The rim of a drone's insulated food box joins shell, liner and lid, and the loaded box hangs from it. 40 a year. Datum: box centre, lid joint at z = 0, x to port. Outlines are rectangles with cut corners (width × length, cut).

- Lid: 214 × 292, 34.
- Shell: 209 × 287, 33, wall 1.3, rim at z = −4. It has 3.2 mm holes in its cut corners at z = −13 for 2.9 × 13 tapping screws.
- Liner: 186 × 264, 29, wall 1, same rim height.
- Foam seal: 3 mm thick, 12.5 to 16 mm inside the lid's outline, to be squeezed by a third.
- Hinge: axis x = −112, z = 0; 3 × 28 mm pins; lid knuckles 12 mm wide at y = ±62.
- Catch: a tongue 16 mm wide turns in from +y, its top at z = −8, reaching x = 87. It pushes up with 150 N in an arrested fall.

It gets washed daily.

Hinge, keeper, seal groove and screw bosses on one ring would need a costly mould. I print the collar in PA12 powder and close its pores with food-grade lacquer so that it can be washed.

The ring is 25 mm high. It fits over the shell's rim with 0.6 mm of play, and a lip reaches down inside the liner. A groove 2 mm deep leaves the 3 mm seal to be squeezed by 1 mm.

The 150 N on the keeper settles the port side. The tongue overlaps the keeper by 9 mm, and a ramp rising 2.5 mm over 14 mm draws the lid down as it turns. The keeper tapers into the lip over 120 mm instead of ending abruptly. Behind it a rib 7.7 mm thick stands between shell and liner and leads the pull to the corner screws.

Those screws bite in nylon on both sides of the shell and so pin it. Hinge knuckles 8 mm wide flank the lid's with 0.5 mm of play.

The liner is glued to the collar, but the gap round the shell, 0.6 mm at the rim and about 2 mm at the collar's lower edge, would let water through into the insulation when a washed box is turned over to drain. Once the screws are in, I therefore close that lower edge all round with a bead of butyl sealant, which sticks to the shell's HDPE.

The model, in CadQuery:

```python
"""Box collar. The lid joint, z = 0 in the brief, lies at z = 230 here."""

import math
import cadquery as cq

TAPPING_PILOT = 2.3
TRIM_PLAY = 0.2  # over the rims of formed shells
SHELL_ROWS = ((58, 184, 244, 26), (99, 189, 263, 29), (102, 192, 266, 30), (124, 195, 272, 31), (127, 198, 275, 32), (226, 209, 287, 33))  # its long sides lean 3 degrees, to leave the tool
BOX_CORNER = 10
LINER_ROWS = ((67.3, 160, 218, 22), (226, 186, 264, 29))
LINER_WALL = 1
COLLAR_SIZE = (214, 292, 34)
COLLAR_Z = (205, 230)
COLLAR_SCREW_Z = 217
HINGE_AT = (-112, COLLAR_Z[1])
HINGE_Y = 62
HINGE_R = 4
KNUCKLE_W = (12, 8)
COLLAR_PLAY = 0.6
KNUCKLE_PLAY = 0.5
HINGE_PIN = (3, 28)
CATCH_Z = 222
KEEPER_X = 78
KEEPER_W = 36
KEEPER_RAMP = (14, 2.5)
KEEPER_SPAN = 120
COLLAR_RIB_X = 72
COLLAR_RIB_Z = 210
COLLAR_RIB_INSET = 3.2
LID_SEAL = (12.5, 16)
LID_SEAL_GROOVE = 2


def corners(x, y):
    return [(x, y), (-x, y), (-x, -y), (x, -y)]


def octagon(size, inset, bottom, top):
    """The box's outline, from bottom to top: a rectangle with its corners cut off."""
    width, length, cut = size
    x, y, c = width / 2 - inset, length / 2 - inset, cut - inset * (2 - math.sqrt(2))
    quarter = [(x, y - c), (x - c, y)]
    half = quarter + [(-u, v) for u, v in quarter[::-1]]
    return (
        cq.Workplane("XY", origin=(0, 0, bottom))
        .polyline(half + [(-u, -v) for u, v in half])
        .close()
        .extrude(top - bottom)
        .edges("|Z")
        .fillet(max(BOX_CORNER - inset, 2))
    )


def corner_screws():
    """On the collar's four cut corners, z pointing out."""
    width, length, cut = COLLAR_SIZE
    return [
        cq.Plane(origin=(x, y, COLLAR_SCREW_Z), xDir=(0, 0, -1), normal=(math.copysign(1, x), math.copysign(1, y), 0))
        for x, y in corners((width - cut) / 2, (length - cut) / 2)
    ]


KNUCKLES = [y + side * (sum(KNUCKLE_W) / 2 + KNUCKLE_PLAY) for y in (-HINGE_Y, HINGE_Y) for side in (-1, 1)]


def lid_seal(bottom, top, play=0):
    return octagon(COLLAR_SIZE, LID_SEAL[0] - play, bottom, top).cut(octagon(COLLAR_SIZE, LID_SEAL[1] + play, bottom, top))


low, high = COLLAR_Z
rim, mouth, lip = SHELL_ROWS[-1], LINER_ROWS[-1], LINER_WALL + 2.9
hinge_x, hinge_z = HINGE_AT

collar = (
    octagon(COLLAR_SIZE, 0, low, high)
    .cut(octagon(rim[1:], -COLLAR_PLAY, low, rim[0] + TRIM_PLAY))  # room for the shell; butyl sealant closes the gap at the lower edge
    .union(octagon(mouth[1:], LINER_WALL + 0.9, CATCH_Z, high))  # lip inside the liner
    .cut(octagon(mouth[1:], lip, low, high))
)

# keeper for the lid's catch; its ramp draws the lid down
y, end, (run, rise) = KEEPER_W / 2, KEEPER_SPAN / 2, KEEPER_RAMP
keeper = (
    cq.Workplane("YZ", origin=(KEEPER_X, 0, 0))
    .polyline([(-end, CATCH_Z), (y - run, CATCH_Z), (y, CATCH_Z + rise), (end, CATCH_Z + rise), (end, high), (-end, high)])
    .close()
    .extrude(mouth[1] / 2 - 3 - KEEPER_X)
)
# the keeper's ends run out into the lip
keeper_ends = (
    cq.Workplane("XY", origin=(0, 0, CATCH_Z))
    .polyline([(KEEPER_X, y), (mouth[1] / 2 - lip, end), (KEEPER_X, end)])
    .close()
    .extrude(high - CATCH_Z)
    .mirror("XZ", union=True)
)
collar = collar.union(keeper).cut(keeper_ends)

# rib between shell and liner, which leads the keeper's pull to the corner screws
rib = (
    octagon(rim[1:], COLLAR_RIB_INSET, COLLAR_RIB_Z, high)
    .cut(octagon(mouth[1:], -COLLAR_PLAY, COLLAR_RIB_Z, high))
    .intersect(
        cq.Workplane("XY", origin=(COLLAR_RIB_X, 0, COLLAR_RIB_Z))
        .box(COLLAR_SIZE[0] / 2, COLLAR_SIZE[1], high - COLLAR_RIB_Z, centered=(False, True, False))
    )
)
collar = collar.union(rib)

for screw in corner_screws():
    boss = cq.Workplane(screw).workplane(offset=-5.4).moveTo(-3.5, 0).rect(17, 12).extrude(-9)  # boss behind the shell
    pilot = cq.Workplane(screw).circle(TAPPING_PILOT / 2).extrude(-14.4)  # the screw bites on both sides of the shell, and pins it
    collar = collar.union(boss).cut(pilot)

collar = collar.cut(lid_seal(high - LID_SEAL_GROOVE, high, 0.2))

wall = -COLLAR_SIZE[0] / 2 + 1
for y in KNUCKLES:
    knuckle = (
        cq.Workplane("XZ", origin=(0, y, 0))
        .moveTo(hinge_x - HINGE_R, hinge_z)
        .threePointArc((hinge_x, hinge_z + HINGE_R), (hinge_x + HINGE_R, hinge_z))
        .lineTo(wall, hinge_z)
        .lineTo(wall, hinge_z - 20)
        .lineTo(hinge_x - HINGE_R, hinge_z - 8)
        .close()
        .moveTo(hinge_x, hinge_z)
        .circle(HINGE_PIN[0] / 2)
        .extrude(KNUCKLE_W[1] / 2, both=True)
    )
    collar = collar.union(knuckle)

result = collar
```
